We need 27,000 pumping pistons a year, nine for each swashplate pump. Each slides in a 14.5 mm reamed bore in an iron barrel that turns at 3,000 rpm. The stroke is 18.9 mm.

The front end sits in a bronze slipper with a spherical socket of 11 mm. The slipper's skirt is closed over it to 2 mm behind the socket's centre, and the slipper must swivel by 17.5° to any side.

Measure from the socket's centre. With the piston fully in, the bore's mouth is 1.5 mm behind that point and its flat floor 51 mm. With the piston fully out, the mouth is 20.5 mm behind it.

Oil at 280 bar, with peaks of 350, acts on the rear end. The slipper pushes back square to its 17.5° face, so the piston is also loaded sideways. On the suction stroke the slipper pulls the piston out. Some of the oil must pass through the piston to float the slipper. It is mineral oil at up to 80 °C.

At the peak, oil pushes with 35 MPa × 165 mm² = 5.8 kN. The tilted slipper adds 5.8 × tan 17.5° = 1.8 kN sideways at the ball.

The neck behind the ball is the weak place. At 7.2 mm, with a 2 mm oil hole, it sees 154 MPa of compression and 1.8 kN × 5 mm / 36 mm³ = 250 MPa of bending, about 400 MPa together. One 2 mm radius runs from ball to shoulder. With that radius, an 8 mm neck would end the ball 3.3 mm past its centre, and at full tilt the skirt's edge reaches 3.4 mm.

I turn the piston from nitriding steel and grind it, for a hard skin in the iron bore and on the ball. The body is 14.47 mm, 0.03 mm under the bore.

At 50 mm from ball centre to tail, 29 mm stays guided when the piston is out, and 1 mm is left to the floor when it is in. A 9 mm hollow, 37 mm deep, removes about 18 g, which eases the pull on the slipper.

CAD program (CadQuery, mm):

```python
"""Piston."""

from math import cos, radians, sin, sqrt
import cadquery as cq


def polar(radius, angle):
    return radius * cos(radians(angle)), radius * sin(radians(angle))


FIT = 0.03
BORE_D = 14.5
PISTON_L, BALL_R, PISTON_NECK, PISTON_NECK_R, HOLLOW_D, HOLLOW_L, OIL_D = 50, 5.5, 7.2, 2, 9, 37, 2


def on_ball(radius, z):
    return sqrt(radius ** 2 - z ** 2), z


def piston_body():
    """One radius runs from the ball through the neck into a 45 degree shoulder."""
    ball, r = BALL_R - FIT / 2, (BORE_D - FIT) / 2
    z, x = on_ball(ball + PISTON_NECK_R, PISTON_NECK / 2 + PISTON_NECK_R)
    scale = ball / (ball + PISTON_NECK_R)
    start = (x * scale, z * scale)
    dx, dz = polar(PISTON_NECK_R, 135)
    end = (x + dx, z + dz)
    return (
        cq.Workplane("XZ")
        .moveTo(0, -5.1)
        .lineTo(*on_ball(ball, -5.1))
        .threePointArc((ball, 0), start)
        .threePointArc((x - PISTON_NECK_R, z), end)
        .lineTo(r, end[1] + r - end[0])
        .lineTo(r, PISTON_L - 0.4)
        .lineTo(r - 0.4, PISTON_L)
        .lineTo(0, PISTON_L)
        .close()
        .revolve(360, (0, 0, 0), (0, 1, 0))
    )


hollow = (
    cq.Workplane("XZ")
    .polyline([
        (0, PISTON_L - HOLLOW_L - 1.3),
        (OIL_D / 2, PISTON_L - HOLLOW_L - 1.3),
        (HOLLOW_D / 2, PISTON_L - HOLLOW_L),
        (HOLLOW_D / 2, PISTON_L),
        (0, PISTON_L),
    ])
    .close()
    .revolve(360, (0, 0, 0), (0, 1, 0))
)
oil_hole = cq.Workplane("XY", origin=(0, 0, -BALL_R)).circle(OIL_D / 2).extrude(PISTON_L + BALL_R)

piston = piston_body().cut(hollow).cut(oil_hole)

result = piston
```
